- Needed: 1,200 a year, twelve per robot.
- Ties a thin outer skin to the metal wall inside it. The skin is 3 mm ABS, weighs roughly 1 kg, and may show no fastener outside.
- Datum: the metal wall's outer face; y along the robot from its middle, mm.
- The wall is 1.9 thick, with a hole for a 3.5 × 13 self-tapping screw at y 104, driven from inside.
- The skin's inner face is curved, R517. It stands 14.7 from the wall at y 96.5, 14.1 at y 104 and 13.4 at y 111.5.
- Hole positions in wall and skin can't be matched closely.
- Load: the skin's weight, and knocks from passing trolleys.

The skin is ABS, so an ABS block bonds to it with the same solvent or adhesive, and nothing shows outside. The order of work removes the matching problem: the block is screwed to the wall first, and the skin is then bonded to it where it stands.

At 1,200 a year the block must be simple. It is sawn from bar, 15 mm wide and 40 mm tall, which gives a bonding face of about 600 mm². The saw cuts that face at a 5 degree mitre to follow the skin. Over 15 mm the R517 curve departs from a flat by only 0.05 mm, which the adhesive fills.

The 2.8 mm pilot hole is 12.5 mm deep. The screw enters 11.1 mm past the wall, so it doesn't bottom, and 1.6 mm of plastic stays between hole and skin.

The model, in CadQuery:

```python
"""Wall block. Screwed to the metal wall first; the skin is then bonded to it in place, so the holes always meet.

x and y run from the robot's middle, and the wall's outer face is at x = 211; z = 0 is the block's mid-height.
"""

import cadquery as cq

PILOT = {2.9: 2.3, 3.5: 2.8, 4.2: 3.3}  # for thread-forming screws
HALF_W = 230
FLAT, SIDE_R = 60, 520
SKIN_T = 3
HOOP_H = 15
HOOP_X = 218.5
BLOCK_Y = 104
WALL_BLOCK_PILOT = 12.5

HOOP_INNER = HOOP_X - HOOP_H / 2

# the inside of the skin's crowned side
skin_inside = (
    cq.Workplane("XY")
    .center(HALF_W - SIDE_R, FLAT)
    .circle(SIDE_R - SKIN_T)
    .extrude(30, both=True)
)

pilot = (
    cq.Workplane("YZ", origin=(HOOP_INNER, BLOCK_Y, 0))
    .circle(PILOT[3.5] / 2)
    .extrude(WALL_BLOCK_PILOT)
)

block = (
    cq.Workplane("XY", origin=(HOOP_INNER, BLOCK_Y, 0))
    .box(HALF_W - HOOP_INNER, 15, 40, centered=(False, True, True))
    .intersect(skin_inside)
    .cut(pilot)
)

result = block
```
